As a breaker's contacts part, the arc must leave the fixed tip quickly, or it burns the silver away. This part leads the arc's foot from the tip toward a stack of steel splitter plates. Fault current is up to 20 kA.

Measure from the centre of the fixed tip's back, on the face of the copper strap that carries it; forward is toward the plates.

- Tip: 10 mm wide, 2.5 mm thick, top edge 4 mm up.
- Strap: 20 mm wide; this face ends 9.5 mm up. The same strap crosses overhead, its underside 15.3 mm up. From 3.5 mm forward this underside curves upward, with a radius of 6 mm.
- First plate: it leans forward by 20°. Its near face starts at the root of a 13 mm wide notch, 8 mm forward and 9 mm up, and ends 12.1 mm forward and 20.3 mm up. It must not touch the runner.

One is needed for each of three poles, which makes 90,000 a year.

The runner is a small bent strip of steel, 12 mm wide and 1.5 mm thick. Steel melts at about 1,500 °C against copper's 1,085 °C, so the arc's foot wears it less than it would the bare strap.

Its foot starts 0.2 mm above the tip, so the arc has almost no gap to cross. About 5 mm of it lies flat on the strap for brazing. Its surface is 1 mm lower than the tip's, so the closing contacts never touch it.

Above the strap's end the strip bends forward into a horn. The horn ends about 3 mm from the first plate, beyond the root of the notch, so the arc arrives opposite solid steel. It also stays about 1.4 mm clear of the strap overhead.

The piece is stamped and bent in one die. It is nickel plated against rust, as zinc would melt during brazing.

The part in FreeCAD (millimetres):

```python
"""Arc runner. The centre of the fixed tip's back lies at (66.5, 125.5, 0); x points backward, y up and z across."""

import math

import FreeCAD as App
import Part
from FreeCAD import Vector

FLOOR = 78.5
STRAP_T = 4
RETURN_END = 135
TIP_Z = 125.5
TIP_SEAT = FLOOR - 3 * STRAP_T
PLATE_T = 1.5


def strip(thickness, radius, start, corner, end):
    """The section of a bent strip, from its middle line and inner bend radius."""
    middle = radius + thickness / 2
    u = (corner - start).normalize()
    v = (end - corner).normalize()
    axis = u.cross(v).normalize()
    out_u = u.cross(axis)
    out_v = v.cross(axis)
    out_mid = (u - v).normalize()
    centre = corner - out_mid * (middle / math.cos(u.getAngle(v) / 2))

    def side(r):
        return [
            start + out_u * (r - middle),
            centre + out_u * r,
            centre + out_mid * r,
            centre + out_v * r,
            end + out_v * (r - middle),
        ]

    a = side(radius + thickness)
    b = side(radius)
    edges = [
        Part.LineSegment(a[0], a[1]).toShape(),
        Part.Arc(a[1], a[2], a[3]).toShape(),
        Part.LineSegment(a[3], a[4]).toShape(),
        Part.LineSegment(a[4], b[4]).toShape(),
        Part.LineSegment(b[4], b[3]).toShape(),
        Part.Arc(b[3], b[2], b[1]).toShape(),
        Part.LineSegment(b[1], b[0]).toShape(),
        Part.LineSegment(b[0], a[0]).toShape(),
    ]
    return Part.Face(Part.Wire(edges))


y = TIP_SEAT - PLATE_T / 2
section = strip(
    PLATE_T,
    PLATE_T,
    Vector(y, TIP_Z + 4.2, 0),
    Vector(y, RETURN_END + 1, 0),
    Vector(y - 5, RETURN_END + 4, 0),
)
runner = section.translated(Vector(0, 0, -6)).extrude(Vector(0, 0, 2 * 6))

result = runner
Part.show(result)
```
